- Job: the clear front of a robot's face. It protects a 7-inch display, and hides the display's frame when the picture is dark.
- Datum: the centre of the face opening.
- Opening in the head: an oval about 190 mm wide and 155 high.
- It rests on a ledge round that opening, curved to radius 427.9 about an upright axis. The recess outside the ledge is about 213 x 180 mm.
- Display: 165 x 100 mm, flat, centred 4 mm above the datum. Its front stands 15 mm behind the ledge's curve at the middle.
- Wiped daily with alcohol-free disinfectant; touched by hands.
- One on each robot, 500 a year.

Display light must pass while the frame behind stays dark, so the window is tinted acrylic: the lit picture shows through, and the unlit parts do not.

The ledge curves one way only. A flat sheet can follow it, so the oval is laser cut and then bent hot over a plain round form, without a mould. Its outside radius is 430 mm and it is 2 mm thick.

The outline is 206 x 170 mm. That overlaps the opening by about 8 mm all round, enough for a band of adhesive out of sight, and leaves 3 to 5 mm to the recess's edge for cutting and bonding errors. The curve brings the window closer to the display toward the sides, but at the display's edges there is still about 7 mm between them, so a pressing hand does not reach the screen.

CAD program (CadQuery, mm):

```python
"""Face window, drawn upright with its front toward -Y. The centre of the face opening is at x = 0, z = 1033; there the window's outside lies at y = -115."""

import math
from itertools import accumulate
import cadquery as cq

FACE_Z, FACE_Y, FACE_R, PANE = 1033, -115, 430, 2
FACE = [(0, 85), (38, 83), (70, 71), (92, 44), (102, 10), (103, -15), (97, -48), (76, -71), (42, -82), (0, -85)]


def oval(half, z, y):
    """A closed curve through half an outline and its mirror image, at depth y."""
    points = half + [(-a, b) for a, b in half[-2:0:-1]]
    steps = [0, *accumulate(math.dist(a, b) for a, b in zip(points, points[1:] + points[:1]))]
    return cq.Workplane("XZ", origin=(0, y, z)).spline(points, periodic=True, parameters=steps, makeWire=True)


face_drum = (
    cq.Workplane("XY", origin=(0, FACE_Y + FACE_R, 800))
    .circle(FACE_R)
    .circle(FACE_R - PANE)
    .extrude(500)
)

result = face_drum.intersect(oval(FACE, FACE_Z, -90).extrude(35))
```
